Each drive wheel of our serving robot swings on an arm, and this part ties the arm's pivot to the floor plate. Datum: the 3 mm floor plate's top, straight below the pivot. The pivot is a 9.95 mm pin lying across the robot, 16 mm up. The arm is a channel that straddles this part. Between its bush flanges there are 43.2 mm, and about 0.8 mm of that should remain as end float. The channel's roof is 30.2 mm up, meets the sides in folds of 5 mm inside radius, and tilts 4 degrees each way about the pin.

The floor plate is free for 20 mm ahead of the pin and 50 mm behind. Fixings may come from below. The pin has to lie square to the robot within 0.2 degrees, or the wheels fight each other. Expect 60 N in any level direction, and 8 N m trying to tilt the pin. Floors get wet. We need 400 a year.

A clevis fits inside the channel: a U of 4.76 mm S235, laser cut, folded and zinc plated. It is 42.4 mm wide, which leaves the 0.8 mm float. The 8 N m makes a couple of about 210 N on legs 37.7 mm apart, only 4.5 MPa on each pin hole.

Squareness decides the base. Two M6 screws in 6.6 mm holes, 24 mm apart, could let it turn by over a degree. So two 4 mm dowels, 48 mm apart, are pressed into the base and locate in 4.1 mm holes in the floor plate. That leaves about 0.12 degrees, and the pin's play in its 10 mm holes adds 0.07. The 0.01 left of the 0.2 allowed is only 0.01 mm over the dowels' 48 mm, and neither a laser-cut floor plate nor a drilling jig places holes that well. So the dowels alone don't ensure squareness: a gauge must hold the pin square while the M6 screws are tightened. The dowels' play then takes up as much as 0.1 mm of error between the holes, and only the pin's own play remains, at most 0.14 degrees from one extreme to the other. Pin holes and dowel seats are made in one jig after folding.

The base is 60 mm long, with the pin 12 mm ahead of its middle. The legs are 26.5 mm high with corners rounded to 12 mm, so the tilting roof clears them. The M6 press nuts sit in the base, low enough to clear the pin.

The model, in CadQuery:

```python
"""Arm support. The origin is the middle of the base's underside, 12 mm behind the datum below the pivot; -Y is ahead and Z is up."""

import cadquery as cq

FLOOR_T = 3.04
ARM_T = 4.76
BEND_R = 5
CLINCH = {3: (4.2, 6.3, 1.5), 4: (5.4, 7.9, 2), 5: (6.4, 8.7, 2), 6: (8.7, 11, 4)}  # self-clinching nuts: hole, body, height
FLOOR_Z = 35
FLOOR_TOP = FLOOR_Z + FLOOR_T
PIVOT_Y = -120
PIVOT_Z = 54
FORK_W = 52
BUSH_BORE = 10
BUSH_FLANGE_T = 2
END_FLOAT = 0.8
SUPPORT_W, SUPPORT_L, SUPPORT_CROWN, SUPPORT_BOLTS = FORK_W - ARM_T - 2 * BUSH_FLANGE_T - END_FLOAT, 60, 10.5, 24
SUPPORT_Y = PIVOT_Y + 12
DOWEL_SPAN = 48
DOWEL_SEAT = 3.98


# The clevis inside an arm's channel; two dowels locate it on the floor plate, and a gauge holds the pin square while the screws are tightened
t, pivot = ARM_T, PIVOT_Z - FLOOR_TOP
height = pivot + SUPPORT_CROWN

channel = (
    cq.Workplane("XY", origin=(0, 0, t))
    .box(SUPPORT_W - 2 * t, SUPPORT_L, height - t, centered=(True, True, False))
    .edges("|Y and <Z")
    .fillet(BEND_R)
)
bore = (
    cq.Workplane("YZ")
    .center(PIVOT_Y - SUPPORT_Y, pivot)
    .circle(BUSH_BORE / 2)
    .extrude(SUPPORT_W, both=True)
)

support = (
    cq.Workplane("XY")
    .box(SUPPORT_W, SUPPORT_L, height, centered=(True, True, False))
    .edges("|Y and <Z")
    .fillet(BEND_R + t)
    .cut(channel)
    .edges("|X and >Z")
    .fillet(12)
    .cut(bore)  # both legs reamed in line
)

bolt_holes = (
    cq.Workplane("XY")
    .rarray(1, SUPPORT_BOLTS, 1, 2)
    .circle(CLINCH[6][0] / 2)
    .extrude(2 * t)
)
dowel_holes = (
    cq.Workplane("XY")
    .rarray(1, DOWEL_SPAN, 1, 2)
    .circle(DOWEL_SEAT / 2)
    .extrude(2 * t)
)

result = support.cut(bolt_holes).cut(dowel_holes)
```
